Two of these blades make one 120 mm rotor that turns anticlockwise, seen from above, on a toy quadcopter. Each swings on its own screw, 5 mm from the rotor's axis, whose shoulder is 2.5 mm in diameter and 2.6 mm long under a 4.2 mm head; the two screws stand 10 mm apart, and the blade must swing freely for folding and straighten itself when spun. The pair should lift about 70 g at 10,000 rpm, in dry air with an occasional knock against furniture, and 400,000 blades a year are needed.

At 10,000 rpm a blade of about 0.9 g, with its centre 29 mm from the axis, pulls on its screw with some 29 N. Lift is only 0.34 N. The pull straightens the blade, and the root must carry it for life, so I mould it in glass-filled nylon.

The root is a hub 6.2 mm across and 2.4 mm high, with a 2.7 mm bore. It keeps 0.2 mm of play on the shoulder both ways. Beside the hole the stress is about 3.5 MPa. Two hubs 10 mm apart leave 3.8 mm between them.

The tip lies 55 mm from the screw, which gives the 120 mm rotor. The chord grows to about 15 mm and falls to 5 mm at the tip. Twist eases outward, for a pitch of about 55 mm over the outer half.

The nose is round. The section thins to 0.8 mm so that it still fills, and only the last 1 mm tapers to a 0.25 mm trailing edge.

The part in build123d (millimetres):

```python
"""Blade A. For the rotors that turn anticlockwise."""

import math
from build123d import *

BLADE = [(1, 2.5, -2.5, 1.2, 1.2, 1.9), (7, 4.6, -5.1, 2.5, 0.8, 1.55), (13, 6.1, -7.4, 3.8, 0.6, 1.35), (19, 6.3, -8.4, 4.3, 0.6, 1.25), (25, 6.1, -8.6, 4.35, 0.7, 1.2),
         (31, 5.8, -8.3, 4.25, 1.0, 1.15), (37, 5.2, -7.5, 4.1, 1.35, 1.1), (43, 4.5, -6.5, 3.85, 1.75, 1.0), (49, 3.6, -4.9, 3.55, 2.15, 0.95), (55, 2.4, -2.6, 3.2, 2.5, 0.9)]
BLADE_CAMBER = 0.04  # as a share of the chord
AEROFOIL = [(0.02, 0.4), (0.08, 0.72), (0.18, 0.93), (0.32, 1)]  # the round nose: share of the chord, share of the thickness
BLADE_WALL, BLADE_WEDGE, BLADE_EDGE = 0.8, 1.0, 0.25  # the back thins to the least wall that fills, and a wedge takes that down to the trailing edge
HUB_D = 6.2
HUB_HIGH = 2.4
HUB_BORE = 2.7
LOW = (Align.CENTER, Align.CENTER, Align.MIN)


def camber_line(x, lead, trail, z_lead, z_trail, thick):
    """Trailing edge, middle and leading edge of a blade section, as y and z."""
    return (trail, z_trail), ((lead + trail) / 2, (z_lead + z_trail) / 2 + BLADE_CAMBER * (lead - trail) * (x > BLADE[0][0])), (lead, z_lead)


def blade_section(row):
    """An aerofoil about the camber line: a round nose, and a thin trailing edge."""
    trail, middle, lead = camber_line(*row)
    camber, wedge = middle[1] - (trail[1] + lead[1]) / 2, 1 - BLADE_WEDGE / (lead[0] - trail[0])
    back = [((AEROFOIL[-1][0] + wedge) / 2, row[5] - (row[5] - BLADE_WALL) / 4), (wedge, BLADE_WALL), (1, BLADE_EDGE)]
    stations = [(share, part * row[5]) for share, part in AEROFOIL] + back
    upper, lower = [[(lead[0] + share * (trail[0] - lead[0]), lead[1] + share * (trail[1] - lead[1]) + 4 * share * (1 - share) * camber + way * thick / 2)
                     for share, thick in stations] for way in (1, -1)]
    steps = [math.sqrt(share) for share, thick in stations[:-1]]
    with BuildSketch(Plane.YZ.offset(row[0])) as sketch:
        with BuildLine():
            add(Edge.make_spline([Vector(p) for p in (*upper[-2::-1], lead, *lower[:-1])], parameters=[*(-s for s in steps[::-1]), 0, *steps]))
            Polyline(lower[-2], lower[-1], upper[-1], upper[-2])
        make_face()
    return sketch.sketch


hand = 1

with BuildPart() as blade:
    loft([blade_section(row) for row in BLADE])
    Cylinder(HUB_D / 2, HUB_HIGH, align=LOW)
    with Locations((0, 0, HUB_HIGH)):
        CounterSinkHole(HUB_BORE / 2, HUB_BORE / 2 + 0.2, HUB_HIGH, 90)
    if hand < 0:
        mirror(about=Plane.XZ, mode=Mode.REPLACE)

result = blade.part
```
